Close the top of a robot's hollow vertical arm and hold the moving end of its cable chain there. Datum: centre of the arm's upper end; x across, y to the rear, z up.

The arm is 60 (x) × 40 (y), with M5 threads at x ±25.5, y ±15. Six tubes and a cable go down into it, filling x ±10.5, y −10.5 to 8.5. The chain end stands in front of its mounting face, which is at y 18.5, and takes M5 screws from behind at x 0, z 39 and 57.

Two things pass close behind as the arm slides: a screw head at y 24.5 on the centreline, and a belt clamp from y 21.5, beyond x −23. Chain and cables pull about 40 N when the arm accelerates. One per robot, 400 a year.

The pull is small; the narrow space behind decides this part. Only 6 mm lies between the chain's face and the passing screw head. A 4 mm lug leaves 2 mm of air, provided its own screws don't stand out. So they are countersunk, and the 2.85 mm deep cones fit within 4 mm of sheet.

It is one piece of S235, laser-cut, bent once, milled for the tube opening and powder coated. The lug is 28 mm wide and rises to z 65, past the upper chain screw. The flat part covers the arm's end with a small overhang at the front and sides. At the rear its ears stop at y 19.5, so the belt clamp passes 2 mm away.

A 30 × 21 mm opening with rounded corners lets the tubes through, and four 5.5 mm holes take the arm's screws. The opening must not be cut before the bend: its rear edge lies 5.5 mm from where the bend starts, and leaves the lug on two necks about 3 mm wide. Together they twist at about 4 N m, while the bend takes some 26 N m. So the opening is milled from below after bending. In service the 40 N pull, about 11 mm in front of the necks, twists them with only some 30 MPa.

The part in OpenSCAD (millimetres):

```openscad
// Arm crown. Closes the lower arm's head; its lug takes the chain's moving end.

$fn = 96;
eps = 0.01;

CLEARANCE = 5.5;  // M5
SUNK_HEAD = 11.2;
GUIDE_H = 30;
CHAIN_FLOOR = 18.5;
CHAIN_SCREWS = [16, 34];
VERTICAL_CHAIN_LEAD = -520;
ARM_Z = 520;
LOOP_CLAMP_W = 27;
MAST_CHAIN_Z = 350;
ARMS_Z = 385;
ARMS_W = 60;
UPPER_D = 50;
LOWER_D = 40;
LOWER_L = 932;
UPPER_Y = -GUIDE_H - UPPER_D / 2;  // this and the next two are measured from a plate behind the arm
LOOP_Y = UPPER_Y - UPPER_D / 2 - GUIDE_H / 2;
LOWER_Y = LOOP_Y - GUIDE_H / 2 - LOWER_D / 2;
LOWER_END_SCREWS = [for (x = [-25.5, 25.5], y = [-15, 15]) [x, y]];
CROWN_T = 4;

lug = 14;
rear = CHAIN_FLOOR + CROWN_T;
ear = LOOP_Y - LOWER_Y - LOOP_CLAMP_W / 2 - 2;  // the ears pass the belt clamp 2 mm away
pivot = ARM_Z + MAST_CHAIN_Z - VERTICAL_CHAIN_LEAD - ARMS_Z - LOWER_L;
lug_top = pivot - 8;
bend = 2 * CROWN_T;  // outer radius of the lug's bend

module rectangle(us, vs, radius) {
    translate([us[0] + radius, vs[0] + radius])
        offset(r = radius)
            square([us[1] - us[0] - 2 * radius, vs[1] - vs[0] - 2 * radius]);
}

module plate() {
    half = ARMS_W / 2 + 1.5;
    linear_extrude(CROWN_T)
        difference() {
            rectangle([-half, half], [-LOWER_D / 2 - 1, ear], 3);
            rectangle([-lug - 4, lug + 4], [12, ear + 5], 1.5);
        }
}

module folded_lug() {
    translate([-lug, 0, 0])
        rotate([90, 0, 90])
            linear_extrude(2 * lug)
                difference() {
                    intersection() {
                        square([rear, lug_top]);
                        rectangle([-2 * bend, rear], [0, lug_top + 2 * bend], bend);
                    }
                    rectangle([-2 * bend, rear - CROWN_T], [CROWN_T, lug_top + 2 * bend], bend - CROWN_T);
                }
}

module chain_screw() {
    sink = (SUNK_HEAD - CLEARANCE) / 2;
    rotate([-90, 0, 0]) {
        translate([0, 0, -CROWN_T - eps])
            cylinder(d = CLEARANCE, h = CROWN_T + 2 * eps);
        translate([0, 0, -sink])
            cylinder(r1 = CLEARANCE / 2, r2 = SUNK_HEAD / 2 + eps, h = sink + eps);
    }
}

difference() {
    union() {
        plate();
        folded_lug();
    }

    // for the tubes
    translate([0, 0, -eps])
        linear_extrude(CROWN_T + 2 * eps)
            rectangle([-15, 15], [-12, 9], 3);

    for (spot = LOWER_END_SCREWS)
        translate([spot[0], spot[1], -eps])
            cylinder(d = CLEARANCE, h = CROWN_T + 2 * eps);

    // the lug passes a screw head 2 mm away
    for (along = CHAIN_SCREWS)
        translate([0, rear, pivot - along])
            chain_screw();
}
```
